Please design the mount for a robot's shoulder motor. It must also let the fitter tighten the belt.

The datum is the motor's axis and its flange face. The motor is 60 mm square and weighs 1.6 kg, with a centring rim 50 mm across and 3 mm high, and four M5 threads on a 70 mm circle, at the corners. It hangs through a 64 mm square window in the shoulder casting. The casting's milled face is level with the motor's flange and has three M4 threads, each 37.5 mm from the axis: in front, behind and above.

The joint's axis is 111.9 mm away, forward and 40° up. The motor must move 1 mm each way along that line. The belt runs 12 to 21 mm above the flange face and pulls 119 N at peak. Dry, indoors, 1,000 a year.

All the interfaces lie in one plane, so a flat plate does the job with no bends. It is laser-cut from 4 mm DC01 steel and zinc plated.

The middle is a 60 mm square, like the motor, with a 50.3 mm hole for the centring rim. Three ears, 13 mm wide, reach the casting's threads. Their slots are 4.5 mm wide and all run at 40°, along the line to the joint, so the motor slides straight away from the belt's other pulley by 2 mm in all. The ears keep more than 3 mm of metal round each slot.

Thickness is limited by the belt. With 4 mm of plate and 5 mm high M5 heads, the screws end 9 mm above the motor's face, 3 mm below the belt. On the side without an ear, the strip beside the large hole is still 4.9 mm wide.

The part in build123d (millimetres):

```python
"""J2 motor plate.

The origin is on the motor's axis, with X forward and Y up. z = 0 is the belt's side; the face at z = 4 lies on the motor's flange."""

import math
from collections import namedtuple
from build123d import *

J2_AT = (100, 320)
UPPER_ARM = 250
FOREARM = 250
J3_AT, J5_AT = (0, UPPER_ARM), (FOREARM, 0)
FRONT = (1, 0, 0)
LEFT = (0, 1, 0)
UP = (0, 0, 1)
LEAD_IN = 0.5
PITCH = {3: 0.5, 4: 0.7, 5: 0.8, 6: 1, 8: 1.25, 10: 1.5}
TAP_DRILL = {3: 2.5, 4: 3.3, 5: 4.2, 6: 5, 8: 6.8, 10: 8.5}
CLEAR = {3: 3.4, 4: 4.5, 5: 5.5, 6: 6.6, 10: 11}
DRILL_POINT = 0.3  # of the diameter
Key = namedtuple("Key", "size length depth")
KEY5 = Key(5, 16, 3)
KEY3 = Key(3, 10, 1.8)
Motor = namedtuple("Motor", "name square corner body brake encoder pilot pilot_h pcd m shaft shaft_l key")
M400 = Motor("400 W", 60, 10, 62, 24, 18, 50, 3, 70, 5, 14, 23, KEY5)
M150 = Motor("150 W", 40, 8, 70, 20, 16, 30, 2, 46, 4, 8, 18, KEY3)
M50B = Motor("50 W braked", 40, 8, 42, 16, 16, 30, 2, 46, 4, 8, 18, None)
M50 = Motor("50 W", 40, 8, 42, 0, 16, 30, 2, 46, 4, 8, 18, None)
Stage = namedtuple("Stage", "motor plate belt_at width small large teeth")
STAGES = {1: Stage(M400, 6, 16.5, 9, 40, 64, 110), 2: Stage(M400, 4, 16.5, 9, 40, 64, 127), 3: Stage(M150, 2, 12, 6, 32, 44, 145),
          4: Stage(M50, 4, 14, 6, 34, 44, 71), 5: Stage(M50B, 2, 13.3, 6, 20, 20, 113), 6: Stage(M50, 2, 13.3, 6, 20, 20, 84)}
MOTOR_ANGLE = {1: 168, 2: 220, 3: 269.5, 4: 270, 5: 187.5, 6: 185}  # from the joint's axis
BELT_PITCH = 3
TENSION_TRAVEL = 2
J4_POSTS = [(-27.5, -54), (27.5, -54)]
EARS = {2: [(-37.5, 0), (0, 37.5), (37.5, 0)], 3: [(-27.5, 0), (0, 27.5), (27.5, 0)], 5: [(-27, -12), (27, -12)], 6: [(-12, -27), (-12, 27)]}


def polar(r, angle, at=(0, 0)):
    return at[0] + r * math.cos(math.radians(angle)), at[1] + r * math.sin(math.radians(angle))


def bolt_circle(d, count, at=(0, 0), start=None):
    start = 180 / count if start is None else start
    return [polar(d / 2, start + 360 * k / count, at) for k in range(count)]


def corners(length, width, at=(0, 0)):
    return [(at[0] + i * length / 2, at[1] + j * width / 2) for i, j in ((-1, -1), (1, -1), (1, 1), (-1, 1))]


def at_z(z, points):
    return [(x, y, z) for x, y in points]


def upward(face):
    return face if face.normal_at().Z > 0 else -face


def lobed(lobes, inset=0):
    """The outline that runs round the lobes, counter-clockwise, on their common tangents."""
    lobes = [(x, y, r - inset) for x, y, r in lobes]
    normals = [math.degrees(math.atan2(b[1] - a[1], b[0] - a[0]) - math.acos((a[2] - b[2]) / math.dist(a[:2], b[:2])))
               for a, b in zip(lobes, lobes[1:] + lobes[:1])]
    edges = []
    for k, (x, y, r) in enumerate(lobes):
        start, end, following = normals[k - 1], normals[k], lobes[(k + 1) % len(lobes)]
        turn = (end - start) % 360 if r > 0 else -((start - end) % 360)
        edges.append(Edge.make_three_point_arc(*(polar(r, a, (x, y)) for a in (start, start + turn / 2, end))))
        edges.append(Edge.make_line(polar(r, end, (x, y)), polar(following[2], end, following)))
    return upward(Face(Wire(edges)))


def polygon(points, radius=0, inset=0):
    area = sum(a[0] * b[1] - a[1] * b[0] for a, b in zip(points, points[1:] + points[:1]))
    points = [Vector(*p) for p in (points if area > 0 else points[::-1])]
    inward = [Vector(UP).cross(b - a).normalized() for a, b in zip(points, points[1:] + points[:1])]
    with BuildSketch() as sketch:
        Polygon(*[p + (inward[k - 1] + inward[k]) * inset / (1 + inward[k - 1].dot(inward[k])) for k, p in enumerate(points)], align=None)
    face = upward(sketch.face())
    return upward(face.fillet_2d(radius, face.vertices())) if radius else face


def disc(d, at=(0, 0)):
    return Face(Wire.make_circle(d / 2, Plane(origin=(*at, 0))))


def slot(a, b, width):
    return lobed([(*a, width / 2), (*b, width / 2)])


def centre_distance(stage):
    """Between the pulleys, from the belt's pitch length."""
    free = (stage.teeth - (stage.small + stage.large) / 2) * BELT_PITCH
    step = (stage.large - stage.small) * BELT_PITCH / math.pi
    return (free + math.sqrt(free ** 2 - 2 * step ** 2)) / 4


def motor_at(joint):
    return polar(centre_distance(STAGES[joint]), MOTOR_ANGLE[joint], {2: J2_AT, 3: J3_AT, 5: J5_AT, 6: J5_AT}.get(joint, (0, 0)))


SKETCH_PLANES = {"x": (Plane.YZ, 1), "y": (Plane.XZ, -1), "z": (Plane.XY, 1)}
CUT = Mode.SUBTRACT


def placed(face, axis, level):
    plane, sense = SKETCH_PLANES[axis]
    return face.moved(plane.offset(sense * level).location)


def pad(face, axis, start, end, mode=Mode.ADD):
    """Extrudes a sketch along an axis, from one level to another."""
    way = Vector({"x": FRONT, "y": LEFT, "z": UP}[axis]) * math.copysign(1, end - start)
    extrude(placed(face, axis, start), abs(end - start), dir=way, mode=mode)


Holes = namedtuple("Holes", "name kind d depth way points above", defaults=(0,))


def drilled_depth(holes):
    return holes.depth + {"tap": 1.6 * PITCH.get(holes.d, 0), "ream": 0.7}.get(holes.kind, 0)


def drill_size(holes):
    return TAP_DRILL[holes.d] if holes.kind == "tap" else round(holes.d - 0.1, 1) if holes.kind == "ream" else holes.d


def hole_profile(holes):
    d, depth, core, deep = holes.d, holes.depth, drill_size(holes), drilled_depth(holes)
    if holes.kind == "seat":
        return [(0, 0), (d + 2 * LEAD_IN, 0), (d, -LEAD_IN), (d, -depth), (0, -depth)]
    wall = [(0, holes.above), (d, holes.above), (d, -(depth if holes.kind == "tap" else deep))]
    if holes.kind == "sink":
        return wall + [(0, -depth)]
    return wall + [(core, -depth), (core, -deep)] * (holes.kind == "tap") + [(0, -deep - DRILL_POINT * core)]


def bore(table):
    tools = []
    for holes in table:
        tool = Solid.revolve(Face(Wire.make_polygon([(d / 2, 0, z) for d, z in hole_profile(holes)])), 360, Axis.Z)
        tools += [tool.moved(Plane(point, z_dir=holes.way).location) for point in holes.points]
    if tools:
        add(tools, mode=CUT)


Sheet = namedtuple("Sheet", "flat t taps", defaults=((),))


def pierced(outlines, openings):
    with BuildSketch() as flat:
        for face in outlines:
            add(face)
        add(openings, mode=CUT)
    return upward(flat.face())


def sheet_threads(sheet):
    return [Holes("threads", "tap", m, sheet.t + 2.5 * PITCH[m], UP, at_z(sheet.t, points)) for m, points in sheet.taps]


def tension_slot(at, m, angle):
    return slot(polar(TENSION_TRAVEL / 2, angle, at), polar(-TENSION_TRAVEL / 2, angle, at), CLEAR[m])


def motor_openings(motor, at=(0, 0), angle=0):
    return [disc(motor.pilot + 0.3, at)] + [disc(CLEAR[motor.m], p) for p in bolt_circle(motor.pcd, 4, at, 45 + angle)]


def motor_plate(joint):
    """Slides on its slots to tension the belt."""
    (motor, t, *_), m = STAGES[joint], 3 if joint > 4 else 4
    ears = EARS.get(joint) or [(y, z - motor_at(4)[1]) for y, z in J4_POSTS]
    outlines = [polygon(corners(motor.square, motor.square), 3)] + [slot((0, 0), p, 2 * m + 1 + t) for p in ears]
    outlines += [disc(CLEAR[motor.m] + t + 0.5, p) for p in bolt_circle(motor.pcd, 4)]
    return Sheet(pierced(outlines, motor_openings(motor) + [tension_slot(p, m, MOTOR_ANGLE[joint]) for p in ears]), t)


sheet = motor_plate(2)

with BuildPart() as piece:
    pad(sheet.flat, "z", 0, sheet.t)
    bore(sheet_threads(sheet))

result = piece.part
```
